- Leg of a toy drone; it also steadies the motor's tail and covers the drive from below.
- Datum: rotor axis, z from the ground, x toward the craft's centre.
- Motor: 7 mm across at x 6.15, tail at z 11.4. Two 0.8 mm leads leave its tail and enter the frame above z 26, near x 12.
- Frame underside: z 26. Screws, 1.4 mm: x 15.9, and 8.8 mm out at ±120°. Locating holes: 1.6 mm, x -1, y ±4, z 27.4 to 28.2.
- To be covered: bearing boss (5.2 mm) and motor sleeve (8.1 mm) down to z 24.8; bearing flange, 4.5 mm, down to z 24.3; turning shaft head, 3 mm, down to z 23.7.
- Rubber foot, on the motor's axis: shoulder 5.2 mm across at z 1.3, stem 4.2 x 3 mm above it.
- Landing: 78 N on one leg.
- 400,000 a year.

One part does the work of leg, motor support and cover, so it is injection moulded in PP, which takes knocks.

The leg's bore is 6.92 mm from z 10.8 to 17 and grips the 7 mm motor by its tail. Two slits, 1 mm wide, let the wall give as the pod slides on; one slide in the mould forms both. Above the grip the bore opens, so the frame alone locates the motor's front. There is 0.6 mm of room under the tail.

A duct beside the leg, 2.6 mm wide inside, takes both leads up to the frame. Two 1.4 mm dowels and three ears with 1.6 mm holes fix the pod.

The foot's socket is 4.0 mm across. At the leg's end 78 N bears on a ring between radii 2.15 and 2.5 mm, or 5.1 mm². That is 15 MPa, about half of PP's yield.

CAD program (CadQuery, mm):

```python
"""Motor pod."""

import math
import cadquery as cq

WALL = 0.8
DRAFT = 1
SLOPE = math.tan(math.radians(DRAFT))
PLAY = 0.1
LEAD_IN = 0.3
SEAM_Z = 26  # underside of the frame
PRESS = 0.08  # on the diameter, of what is pressed into plastic
CLEAR_D = 1.6
POD_SCREWS = ((0, 15.9), (120, 8.8), (240, 8.8))  # angle, distance from the rotor's axis
MODULE = 0.3
PINION_TEETH = 11
GEAR_TEETH = 30
OFFSET = MODULE * (PINION_TEETH + GEAR_TEETH) / 2  # motor to rotor
MOTOR_D, MOTOR_L, MOTOR_FACE = 7, 16, 27.4
MOTOR_Z = MOTOR_FACE - MOTOR_L
WELL_Z = MOTOR_FACE + WALL
DOWEL_D, DOWEL_AT = 1.4, (-1, 4)
PAN, PAN_Z = (7, 5), 23.3
PAN_FLOOR = PAN_Z + WALL
KEEL, KEEL_Z = (2.7, 4.45), 18.8
LEG_R, LEG_Z = 4.6, 8
SHIN_R, ANKLE_R, ANKLE_Z = 3.4, 2.9, 1.3
SLIT_Y, SLIT_W, SLIT_Z, SLIT_TOP = 2.25, 1, 11.5, 18.3
DUCT_END, DUCT_W, DUCT_Z = 13.9, 4.2, 9
DUCT_EYE_X, DUCT_EYE = 11.3, (1.2, 1.8)
SUMP_D, SUMP_TOP = 5.6, MOTOR_Z - 0.6  # room for the leads; a motor that is 0.6 longer just reaches its rim
GRIP_TOP, RELIEF_D = 17, 7.25  # the slit leg grips the motor's tail; above that it stands clear
EAR_W = 4.6
FOOT_SOCKET_D = 4
FOOT_STEM_L = 3


def down(z):
    return cq.Workplane(cq.Plane(origin=(0, 0, z), xDir=(1, 0, 0), normal=(0, 0, -1)))


def polar(r, angle):
    return r * math.cos(math.radians(angle)), r * math.sin(math.radians(angle))


def turned(*profile):
    """A solid of revolution about z, from (radius, height) points."""
    return cq.Workplane("XZ").polyline(profile).close().revolve(360, (0, 0, 0), (0, 1, 0))


def egg(radii, top, floor, inset=0):
    """A drafted body, its outline round a circle about the rotor and one about the motor."""
    first, second = (r - inset for r in radii)
    angle = math.degrees(math.acos((first - second) / OFFSET))
    (ax, ay), (bx, by) = polar(first, angle), polar(second, angle)
    return (
        down(top)
        .moveTo(ax, ay)
        .threePointArc((-first, 0), (ax, -ay))
        .lineTo(OFFSET + bx, -by)
        .threePointArc((OFFSET + second, 0), (OFFSET + bx, by))
        .close()
        .extrude(top - floor, taper=DRAFT)
    )


def duct(inset, foot):
    length = DUCT_END - inset - OFFSET
    outline = (
        cq.Sketch()
        .push([(OFFSET + length / 2, 0)])
        .rect(length, DUCT_W - 2 * inset)
        .reset()
        .vertices()
        .fillet(1.3 - inset)
        .reset()
    )
    return down(SEAM_Z).placeSketch(outline).extrude(SEAM_Z - foot, taper=DRAFT * 0.6)


def slits():
    return (
        cq.Workplane("XY", origin=(OFFSET - LEG_R, 0, SLIT_Z))
        .pushPoints([(0, side * SLIT_Y) for side in (-1, 1)])
        .box(LEG_R, SLIT_W, SLIT_TOP - SLIT_Z, centered=(False, True, False))
    )


def make_pod():
    seat = (MOTOR_D - PRESS) / 2
    pod = egg(PAN, SEAM_Z, PAN_Z).faces("<Z").edges().fillet(0.3)
    pod = pod.union(egg(KEEL, PAN_Z, KEEL_Z)).faces("<Z").edges().fillet(0.4)
    leg = (
        turned((0, ANKLE_Z), (ANKLE_R, ANKLE_Z), (SHIN_R, LEG_Z), (LEG_R - (PAN_Z - LEG_Z) * SLOPE, LEG_Z), (LEG_R, PAN_Z), (0, PAN_Z))
        .edges("%CIRCLE")
        .filter(lambda edge: edge.Center().z < KEEL_Z and abs(edge.radius() - SHIN_R) > 0.1)
        .fillet(0.4)
    )
    pod = pod.union(leg.translate((OFFSET, 0, 0))).union(duct(0, DUCT_Z))
    # three ears
    ears = cq.Workplane("XY", origin=(0, 0, SEAM_Z - WALL))
    for angle, reach in POD_SCREWS:
        pod = pod.union(
            ears.transformed(rotate=(0, 0, angle))
            .center(reach / 2 + 2, 0)
            .slot2D(reach - 4 + EAR_W, EAR_W)
            .extrude(WALL)
        )
    pod = pod.cut(
        cq.Workplane("XY", origin=(0, 0, SEAM_Z - WALL))
        .pushPoints([polar(reach, angle) for angle, reach in POD_SCREWS])
        .circle(CLEAR_D / 2)
        .extrude(WALL)
    )
    # the hollows of pan and keel, which cover the bushes' boss and the shaft's head, and the dowels
    pod = pod.cut(egg(PAN, SEAM_Z, PAN_FLOOR, WALL))
    pod = pod.cut(egg(KEEL, SEAM_Z, KEEL_Z + WALL, WALL - PLAY))
    dowel = turned((0, PAN_FLOOR), (DOWEL_D / 2 + 0.15, PAN_FLOOR), (DOWEL_D / 2, MOTOR_FACE - 0.3), (DOWEL_D / 2, WELL_Z - LEAD_IN), (DOWEL_D / 2 - 0.25, WELL_Z), (0, WELL_Z))
    for side in (-1, 1):
        pod = pod.union(dowel.translate((DOWEL_AT[0], side * DOWEL_AT[1], 0)))
    # the grip on the motor's tail, the leads' way, and the foot's socket
    grip = turned((0, LEG_Z + WALL), (SUMP_D / 2, LEG_Z + WALL), (SUMP_D / 2 + 0.1, SUMP_TOP), (seat, SUMP_TOP), (seat, GRIP_TOP), (RELIEF_D / 2 - 0.05, GRIP_TOP + 0.5), (RELIEF_D / 2, KEEL_Z + WALL), (0, KEEL_Z + WALL))
    socket = turned((0, ANKLE_Z), (FOOT_SOCKET_D / 2 + 0.15, ANKLE_Z), (FOOT_SOCKET_D / 2, ANKLE_Z + LEAD_IN), (FOOT_SOCKET_D / 2, ANKLE_Z + FOOT_STEM_L), (FOOT_SOCKET_D / 2 - 0.1, LEG_Z), (0, LEG_Z))
    pod = pod.cut(grip.translate((OFFSET, 0, 0))).cut(socket.translate((OFFSET, 0, 0)))
    pod = pod.cut(duct(WALL, DUCT_Z + WALL))
    pod = pod.cut(
        cq.Workplane("XY", origin=(OFFSET, 0, LEG_Z + WALL))
        .box(LEG_R - WALL - 0.3, DUCT_EYE[1], 2 * WALL, centered=(False, True, False))
    )
    pod = pod.cut(
        cq.Workplane("XY", origin=(OFFSET, 0, DUCT_Z))
        .box(DUCT_EYE_X + DUCT_EYE[0] / 2 - OFFSET, DUCT_EYE[1], WALL, centered=(False, True, False))
    )
    return pod.cut(slits())


result = make_pod()
```
